On each side of a spray drone, this part hangs the tank and landing gear from the frame. It lies in one plane, which leans 12.5° outward toward the ground. Datum: the middle of its level top, in that plane.

- Two frame clamps, 45 mm bore and 20 mm wide, 97 mm fore and aft of the datum.
- Two joint sleeves below, 45.4 mm bore and 128 mm long, centred 328 mm fore and aft and 323 mm down, their axes splayed 21.5° from the plane's upright. The leg may enter from above to 18 mm short of each centre; the skid has the other half.
- A 5 mm cross pin in each sleeve, 31 mm above its centre, square to both the leg and the level crossbar.
- Load: 700 N down at each sleeve, at 2 g with a full tank.
- Stubble, mud and fertiliser.

We need 400 a year.

Two clamps above and two sleeves below can be joined by one bent tube, with no welds to crack. The clamps set its outside at 45 mm; the wall is mine to choose.

From the clamp's edge to the sleeve is 221 mm, so the moment is 700 N × 0.221 m = 155 N m. A 2 mm wall has a section modulus of 2,780 mm³, which gives 56 MPa. That is low for 6061-T6 and leaves room for knocks.

Both bends have a 110 mm radius, about 2.4 times the diameter, so a mandrel can hold the thin wall round. The tube is bent soft, as solution-treated (T4), and aged to T6 afterwards, because T6 would crack. Between the bends 252 mm stays straight, enough for both clamps.

Each end reaches 46 mm into its sleeve. The pin holes are drilled after bending, 13 mm from the ends, so that they line up with both sleeves. Powder coating keeps fertiliser off the metal.

The part in CadQuery (millimetres):

```python
"""Leg, drawn flat: the origin is the datum, on the tube's axis; X runs fore and aft, Y up the leaning plane, Z outward."""

import math
import cadquery as cq

LEG_D, LEG_WALL, LEG_BEND_R = 45, 2, 110
LEG_TOP, LEG_LEAN, LEG_SPLAY = (207.5, 634), 12.5, 21.5
BAR_Y = 328
BAR_Z = 319
TEE_GAP = 18
TEE_PIN = 31
LEG_DROP = (LEG_TOP[1] - BAR_Z) / math.cos(math.radians(LEG_LEAN))


def sin(degrees):
    return math.sin(math.radians(degrees))


def cos(degrees):
    return math.cos(math.radians(degrees))


def tan(degrees):
    return math.tan(math.radians(degrees))


LEG_CORNER = BAR_Y - LEG_DROP * tan(LEG_SPLAY)
LEG_BEND = 90 - LEG_SPLAY
LEG_TANGENT = LEG_BEND_R * tan(LEG_BEND / 2)
LEG_START = (-BAR_Y + TEE_GAP * sin(LEG_SPLAY), -LEG_DROP + TEE_GAP * cos(LEG_SPLAY))
SPRING_PIN_D = 5


def leg_path():
    """The tube's axis: up one side, along the top and down the other, with bends of the leg's radius."""
    bend_x = LEG_CORNER + LEG_TANGENT * sin(LEG_SPLAY)
    bend_y = -LEG_TANGENT * cos(LEG_SPLAY)
    top_x = LEG_CORNER - LEG_TANGENT
    return (
        cq.Workplane("XY")
        .moveTo(*LEG_START)
        .lineTo(-bend_x, bend_y)
        .tangentArcPoint((-top_x, 0), relative=False)
        .lineTo(top_x, 0)
        .tangentArcPoint((bend_x, bend_y), relative=False)
        .lineTo(-LEG_START[0], LEG_START[1])
    )


def pin_hole(end, height):
    """A spring pin's hole, square to the leg and to the bar, through both walls of the tube."""
    up = cq.Vector(-end * sin(LEG_SPLAY), cos(LEG_SPLAY), 0)
    bar = cq.Vector(0, -sin(LEG_LEAN), cos(LEG_LEAN))
    at = cq.Vector(end * BAR_Y, -LEG_DROP, 0) + up * height
    plane = cq.Plane(origin=at.toTuple(), xDir=up.toTuple(), normal=up.cross(bar).toTuple())
    return cq.Workplane(plane).circle(SPRING_PIN_D / 2).extrude(LEG_D / 2 + 1, both=True)


section = cq.Plane(origin=(*LEG_START, 0), xDir=(0, 0, 1), normal=(sin(LEG_SPLAY), cos(LEG_SPLAY), 0))

leg = (
    cq.Workplane(section)
    .circle(LEG_D / 2)
    .circle(LEG_D / 2 - LEG_WALL)
    .sweep(leg_path())
)
for end in (1, -1):
    leg = leg.cut(pin_hole(end, TEE_PIN))

result = leg
```
